Between a welded pedestal and the robot that stands on it goes one plate, which gives the robot a true seat.

1. Datum: the plate's centre. Below is a faced top, 482.6 mm square, with M20 threads at ±190.5 mm both ways.
2. Above is the robot's foot, 310 mm square, with four M16 screws at ±130 mm both ways that reach 20 mm below it.
3. The foot has two holes of 10.1 mm, 8 mm deep, at (−138, 100) and (138, −100). A replacement robot must find its place by them.
4. It must also be possible to bolt the foot at other headings, 30° apart or less.
5. Tipping moment at the foot: 1.5 kN m.
6. Yearly need: 500.

The foot's screws lie on a circle of 260 × √2 = 367.7 mm. Sixteen M16 threads on that circle give a heading every 22.5°. Tipping across a diagonal loads a screw with 1,500/0.368 = 4.1 kN, and 25 mm of plate takes the full 20 mm of thread.

The blank is 30 mm S235, milled on both faces to 25 mm so that the robot stands on a flat, parallel seat. That leaves 2.5 mm a face. Plate of 25.4 mm would leave only 0.2 mm, and rolled plate of this size can be further out of flat, so the faces might not clean up. At 457.2 mm square it covers the M20 screws and stays inside the pedestal's top. Their holes are 22 mm.

Two reamed 10 mm holes take pressed dowels that stand out by 7.5 mm, short of the foot's 8 mm holes. They serve two opposite headings and are left out for the others. The threads' upper mouths are chamfered, as twelve of them stay open.

The model, in FreeCAD:

```python
"""Adapter plate. The origin is the middle of its underside, and z points up to the robot."""

import math
import FreeCAD as App
import Part
from FreeCAD import Vector

LEAD_IN = 0.5
CLEARANCE = {3: 3.4, 4: 4.5, 5: 5.5, 6: 6.6, 8: 9, 10: 11, 12: 13.5, 16: 17.5, 20: 22}


def polar(radius, angle):
    return (radius * math.cos(math.radians(angle)), radius * math.sin(math.radians(angle)))


def bolt_circle(diameter, count):
    return [polar(diameter / 2, 360 * k / count) for k in range(count)]


def corners(u, v):
    return [(a * u, b * v) for a, b in ((1, 1), (-1, 1), (-1, -1), (1, -1))]


ADAPTER_SIDE = 457.2
ADAPTER_PLATE = 25  # milled on both faces from 30 mm plate
ANCHORS = corners(190.5, 190.5)
PLATE_BREAK, PLATE_CORNER = 1, 2  # the open edges of the plates are chamfered, and their corners cut
FOOT_PITCH = 260
ADAPTER_HOLES = bolt_circle(FOOT_PITCH * math.sqrt(2), 16)
FOOT_DOWELS = [(-138, 100), (138, -100)]
FOOT_DOWEL = (10, 20)
FOOT_DOWEL_OUT = 7.5


def turned(profile):
    """A solid about z from its half section of (diameter, z) corners."""
    points = [Vector(d / 2, 0, z) for d, z in profile]
    face = Part.Face(Part.makePolygon(points + points[:1]))
    return face.revolve(Vector(0, 0, 0), Vector(0, 0, 1), 360)


def drill_point(diameter, depth):
    return [(diameter, -depth), (0, -depth - diameter / 2 / math.tan(math.radians(59)))]


def through(diameter, length):
    return turned([(0, 0), (diameter, 0), (diameter, -length), (0, -length)])


def reamed(diameter, depth):
    """A blind hole for a pin, drilled 2 deeper than it is reamed."""
    return turned([(0, 0), (diameter + 2 * LEAD_IN, 0), (diameter, -LEAD_IN), (diameter, -depth), (ream_drill(diameter), -depth), *drill_point(ream_drill(diameter), depth + 2)])


def ream_drill(diameter):
    return round(diameter, 1) - (0.2 if diameter < 13 else 0.5)


def dressed_plate(side, thickness, *holes):
    """A square plate whose edges are broken on both faces."""
    h = side / 2
    c = h - PLATE_CORNER
    outline = [Vector(x, y, 0) for x, y in ((h, -c), (h, c), (c, h), (-c, h), (-h, c), (-h, -c), (-c, -h), (c, -h))]
    plate = Part.Face(Part.makePolygon(outline + outline[:1])).extrude(Vector(0, 0, thickness))
    plate = plate.makeChamfer(PLATE_BREAK, [e for e in plate.Edges if e.BoundBox.ZLength < 0.001])
    for tool, points in holes:
        plate = plate.cut([tool.translated(Vector(x, y, thickness)) for x, y in points])
    return plate


def broken_hole(diameter, length):
    """A through hole whose mouth lies open."""
    return turned([(0, 0), (diameter + 2 * PLATE_BREAK, 0), (diameter, -PLATE_BREAK), (diameter, -length), (0, -length)])


result = dressed_plate(ADAPTER_SIDE, ADAPTER_PLATE, (through(CLEARANCE[20], ADAPTER_PLATE), ANCHORS), (broken_hole(16, ADAPTER_PLATE), ADAPTER_HOLES), (reamed(FOOT_DOWEL[0], FOOT_DOWEL[1] - FOOT_DOWEL_OUT + 0.5), FOOT_DOWELS))
Part.show(result)
```
